This cover closes the lower front of a milling machine's vertical ram, where a 340 × 370 mm window gives access to the bolts of the milling head. Measured from the ram's underside and middle line, the window is centred 380 mm up, and the ram's front face lies 200 mm ahead. At 915 mm up, the cover must meet another one whose face is 470 mm ahead; at the sides it closes on two plates whose outer faces are 480 mm apart. Its screws find three M6 threads in the ram's front face, 50 mm up, and three in a bar 468 mm ahead, 900 mm up; each row has one thread on the middle line and one 165 mm to either side. Blocks being milled may stand 350 mm ahead of the middle line and reach 260 mm above the ram's underside. Chips hit it constantly. Four a year.

The cover has to start 470 mm ahead at the top and be out of the work's way at the bottom. It drops straight to 615 mm, then slopes back to the ram's own face at 70 mm. At 260 mm up, the slope is about 295 mm ahead of the middle line, so a block at 350 mm clears it by some 55 mm. Carrying the upper face straight down would run it 120 mm into the block.

The last 40 mm lie flat on the ram as a hem, which ends 30 mm above the underside. Three M6 screws hold the hem and three the upper edge. With these six out, the window and the head's bolts are open.

It is laser-cut from 2 mm S235 and folded on two straight lines. At about 7 kg it is easy to hold while the screws go in.

CAD program (CadQuery, mm):

```python
"""Lower ram cover."""

import math
import cadquery as cq

CLEAR = {3: 3.4, 4: 4.5, 5: 5.5, 6: 6.6, 8: 9, 10: 11, 12: 13.5, 20: 22, 24: 26}  # ISO 273
BEND_R = 3


class RAM:
    depth = 400


RAM_BACK = RAM.depth / 2


class SKIN:
    w = 480
    t = 2
    bulge = -470
    bulge_z = (1280, 615)
    lower_seam = 915
    chin = 70
    hem = 30
    screws = (165, 30)


LOWER_SKIN = [(SKIN.bulge, SKIN.lower_seam), (SKIN.bulge, SKIN.bulge_z[1]), (-RAM_BACK - SKIN.t, SKIN.chin), (-RAM_BACK - SKIN.t, SKIN.hem)]
top, knee, chin, hem = LOWER_SKIN

# The inner face runs SKIN.t behind the outer one; both bends turn by the same angle
lean = math.atan2(chin[0] - knee[0], knee[1] - chin[1])
rise = SKIN.t * math.tan(lean / 2)
inner_top = (top[0] + SKIN.t, top[1])
inner_knee = (knee[0] + SKIN.t, knee[1] + rise)
inner_chin = (chin[0] + SKIN.t, chin[1] + rise)
inner_hem = (hem[0] + SKIN.t, hem[1])

cover = (
    cq.Workplane("YZ", origin=(-SKIN.w / 2, 0, 0))
    .polyline([*LOWER_SKIN, inner_hem, inner_chin, inner_knee, inner_top])
    .close()
    .extrude(SKIN.w)
)

# Bends
for (y, z), radius in (
    (knee, BEND_R + SKIN.t),
    (inner_knee, BEND_R),
    (chin, BEND_R),
    (inner_chin, BEND_R + SKIN.t),
):
    cover = cover.edges("|X").edges(cq.selectors.NearestToPointSelector((0, y, z))).fillet(radius)

# Screw holes along the seam and the hem
screw_z = (SKIN.lower_seam - SKIN.screws[1] / 2, (SKIN.hem + SKIN.chin) / 2)
SKIN_SCREWS = [(x, z) for z in screw_z for x in (-SKIN.screws[0], 0, SKIN.screws[0])]
cover = (
    cover.copyWorkplane(cq.Workplane("XZ", origin=(0, SKIN.bulge, 0)))
    .pushPoints(SKIN_SCREWS)
    .hole(CLEAR[6])
)

result = cover
```
